Design the end piece that joins a robot's upper-arm tube to its shoulder housing. Measure from the coupling's middle plane, positive toward the tube.

- Housing lip: radius 51 to 60 mm, face at +0.9. It has 16 radial V-pockets with 30° flanks and apexes at −1.8. The pocket at 0° is 2 mm wider.
- A 2.5 × 14 mm pin at radius 53.5, 0°, sits half in each part, tight in yours.
- A V-clamp bears on a 30° cone from radius 60 at +2.5 to radius 56 at +4.8. It needs the space out to +6.7.
- A rubber band, 150 mm across, seals against your face at +7.
- Tube: 110 mm outside, starting at +31, bored to 105 mm for 26 mm. Its keyway at 0° takes a 3 × 3 × 8 mm key centred at +36.5 and is 1 mm deep.

Wires pass through the middle. Peak bending is 330 N m. Indoors; 4,000 a year.

One piece has to carry teeth, clamp cone and tube joint in true alignment, so I turn it from thick 6061-T6 tube, then mill the teeth and keyseat and anodise it.

The teeth seat on their flanks: the floors between them stay 0.2 mm clear of the housing's face. The neck behind the lip is 5 mm thick. The weakest section is the spigot's root, which sees 330,000 × 52.4/1.39 million = 12 MPa in bending.

A rim 150 mm across gives the band its face. From there the outside sweeps down to the tube's 110 mm.

The spigot is 25 mm long and 104.8 mm across, which leaves 0.1 mm a side for adhesive. Peak bending shears the bond by 330,000/(π × 52.4² × 25) = 1.5 MPa. The spigot wall is 3.4 mm, so the 2 mm keyseat leaves 1.4 mm. The key sets the angle between tube and wide tooth while the adhesive cures.

The part in CadQuery (millimetres):

```python
"""Shoulder collar."""

from math import radians, tan
import cadquery as cq

WALL = 4
LEAD_IN = 0.5
FLANK, TOOTH_GAP, ODD_TOOTH = 30, 0.2, 2  # coupling: flank angle, gap between the faces, extra width of one tooth
KEY_W = 3
KEY_L = 8
R = 75  # housing
BAND = 14
LIP_R = 60  # coupling
NECK_R = 56
PORT_R = 51
LIP = 2.5  # half the width of both lips
MESH = 0.9  # a third of a pocket's depth
TEETH = 16
LIP_PIN = (2.5, 14)  # spring pin in the wide tooth
NECK_FILLET = 1
HALF = BAND / 2
ROOT = LIP + (LIP_R - NECK_R) * tan(radians(FLANK))
LIP_PIN_R = (PORT_R + NECK_R) / 2
TIPS = -1.2 * MESH  # from the middle of the coupling
UPPER_R = 55
UPPER_WALL = 3
FLARE = 24
COLLAR_LAND, SPIGOT, SPIGOT_WALL = 3.5, 25, 3
SEAT_CUT, GLUE_LINE = 0.5, 0.1  # bored out of each tube end, and left for the adhesive, a side
TUBE_KEY_AT = 5.5
TUBE_KEY_SEAT = 2


def half_section(corners):
    """Half section of a round piece from corners (r, z), (r, z, chamfer) or (r, z, 0, radius)."""
    points = [corner[:2] for corner in corners]
    section = cq.Sketch().polygon(points + points[:1])
    for r, z, *edge in corners:
        if edge:
            section.reset().vertices(cq.selectors.NearestToPointSelector((r, z, 0)))
            section = section.chamfer(edge[0]) if edge[0] else section.fillet(edge[1])
    return section.reset()


def collar_section():
    seat, spigot = HALF + FLARE, UPPER_R - UPPER_WALL + SEAT_CUT - GLUE_LINE  # bonded into the tube
    inner, end = UPPER_R - UPPER_WALL - SPIGOT_WALL, HALF + FLARE + SPIGOT
    return half_section([
        (PORT_R, TIPS),
        (LIP_R, TIPS),
        (LIP_R, LIP),
        (NECK_R, ROOT, 0, NECK_FILLET),
        (NECK_R, HALF, 0, NECK_FILLET),
        (R, HALF, 0.3),
        (R, HALF + COLLAR_LAND, 0, 2),
        (UPPER_R, seat - 3, 0, 5),
        (UPPER_R, seat),
        (spigot, seat),
        (spigot, end, 1),
        (inner, end, LEAD_IN),
        (inner, HALF + 6 + abs(inner - PORT_R) / 2),
        (PORT_R, HALF + WALL),
    ])


def tooth_gaps():
    """Ring over the lip's face, less the radial wedges that are its teeth; the wider one sets the orientation."""
    apex, top = -2 * MESH, MESH + 2 * TOOTH_GAP
    spread = (top - apex) / tan(radians(FLANK))
    flat = ODD_TOOTH / 2
    length = LIP_R - PORT_R + 4
    face = cq.Workplane("YZ", origin=(PORT_R - 2, 0, 0))
    wide_tooth = face.polyline([(-flat, apex), (flat, apex), (flat + spread, top), (-flat - spread, top)]).close().extrude(length)
    tooth = face.polyline([(0, apex), (spread, top), (-spread, top)]).close().extrude(length)

    gaps = (
        cq.Workplane("XY", origin=(0, 0, -1.5 * MESH))
        .circle(LIP_R + 1)
        .circle(PORT_R - 1)
        .extrude(2.5 * MESH + TOOTH_GAP)
        .cut(wide_tooth)
    )
    for k in range(1, TEETH):
        gaps = gaps.cut(tooth.rotate((0, 0, 0), (0, 0, 1), 360 * k / TEETH))
    return gaps


def lip_pin_hole():
    """The pin is tight in the wide tooth and loose in the wide pocket. In any other pocket it holds the lips too far apart for the clamp to go on."""
    d, length = LIP_PIN
    return cq.Workplane("XY").center(LIP_PIN_R, 0).circle(d / 2).extrude(length / 2, both=True)


def keyseat():
    """A collar's keyseat, over the wide tooth."""
    floor = UPPER_R - UPPER_WALL + SEAT_CUT - GLUE_LINE - TUBE_KEY_SEAT
    return (
        cq.Workplane("YZ", origin=(floor, 0, HALF + FLARE + TUBE_KEY_AT))
        .slot2D(KEY_L, KEY_W, 90)
        .extrude(KEY_W)
    )


result = (
    cq.Workplane("XZ")
    .placeSketch(collar_section())
    .revolve(360, (0, 0, 0), (0, 1, 0))
    .cut(tooth_gaps())
    .cut(lip_pin_hole())
    .cut(keyseat())
)
```
